Eight battery cells stand in a tow tractor's steel tray, in two rows of four, squeezed lengthwise between steel end plates by springs. A pad goes between each end plate and the cells: two per battery, 300 a year. Heights are from the tray's underside. The cans' end faces are 174 mm wide and stand from 9 to 213 mm, with 22 mm between the rows. The end plates are 370 mm wide and reach from 13 to 203 mm. Two M8 tie rods pass between the rows at 65 and 150 mm. Each row is pressed with 3.1 kN when new and 6.9 kN when the cells have swollen. The pad must insulate the cans from the plate and spread the force over faces that aren't quite flat.

Insulating and yielding at once points to rubber. Natural rubber sheet, 3 mm thick, beds into small ridges and dents of a can and keeps steel and can apart. It doesn't take up the cells' swelling: solid rubber keeps its volume, and so wide and thin a sheet can hardly flow sideways. That is left to the springs.

Its outline repeats the end plate's, 370 x 190 mm, so no part of the plate can touch a can. One pad covers both rows. The tie rods pass through it in two 9 mm holes, so it can't creep out of place in service.

Over 174 x 190 mm the force makes 3,100 / 33,000 = 0.09 MPa on each row, rising to 0.21 MPa with swollen cells. Solid rubber carries that without being squeezed out.

A flat shape with two holes needs no mould: it is cut straight from sheet by laser.

The model, in build123d:

```python
"""Cell pad, drawn lying flat: y is the height above the tray's underside, and x = 0 lies midway between the rows."""

from build123d import *

CLEAR = {3: 3.4, 4: 4.5, 5: 5.5, 6: 6.6, 8: 9, 10: 11, 12: 13.5, 16: 17.5}
TRAY_T = 6
LINER_T = 3
STACK_SIZE = (370, 190)
TIE_RODS = [(0, 65), (0, 150)]
CELL_FLOOR = TRAY_T + LINER_T
thickness = LINER_T
foot = 4
height = STACK_SIZE[1]

with BuildPart() as plate:
    with BuildSketch():
        with Locations((0, CELL_FLOOR + foot + height / 2)):
            RectangleRounded(STACK_SIZE[0], height, foot + 2)
        with Locations(*TIE_RODS):
            Circle(CLEAR[8] / 2, mode=Mode.SUBTRACT)
    extrude(amount=thickness)

result = plate.part
```
